- One of six landing-gear members between a drone's arms and its feet.
- Both ends sit in nylon sockets of 12.3 mm bore. The upper one is blind and about 40 mm deep; the lower one is open right through.
- Datum: floor of the upper socket. A 3 mm spring pin crosses at 10 mm and another at 462 mm, parallel to each other.
- The lower end must stop at 472 mm, short of a screwed-on tip.
- Worst load: a landing at 2 m/s, with an estimated 26 N m of bending at a socket's mouth, besides compression.
- Changed in the field by driving out the pins.
- Wet grass and dust. 150 a year, plus spares.

Bending picks the alloy. The sockets fix 12 mm outside, and a 1 mm wall gives a section modulus of 88 mm³. The stress is 26,400 / 88 = 300 MPa. 6061-T6 yields near 275, so the tube is 7075-T6, at about 500.

Buckling would take π² x 71,700 x 527 / 472² = 1,670 N, even with free ends over the full length.

The piece is as plain as it can be, so that spares are cheap: tube sawn to 472 mm, with two 3 mm cross holes 10 mm from its ends. The holes lie well inside the sockets, away from the mouth where bending peaks. One jig drills both, because they must be parallel for the pins to enter both sockets. Paint covers the outside.

CAD program (CadQuery, mm):

```python
"""Strut."""

import cadquery as cq

STRUT_D, STRUT_BORE, STRUT_LENGTH = 12, 10, 472
SOCKET_D = 16.5
STRUT_PIN, STRUT_PIN_IN = (3, 18), 10  # a spring pin near each end holds a strut, so that it can be changed alone


def sleeve(outside, bore, length):
    return cq.Workplane("XY").circle(outside / 2).circle(bore / 2).extrude(length)


STRUT_PIN_Z = (STRUT_PIN_IN, STRUT_LENGTH - STRUT_PIN_IN)


def pin_holes(places):
    """Holes for spring pins, each along the x of its place."""
    return (
        cq.Workplane("YZ")
        .pushPoints(places)
        .circle(STRUT_PIN[0] / 2)
        .extrude(SOCKET_D, both=True)
    )


strut = sleeve(STRUT_D, STRUT_BORE, STRUT_LENGTH).cut(pin_holes([(0, z) for z in STRUT_PIN_Z]))

result = strut
```
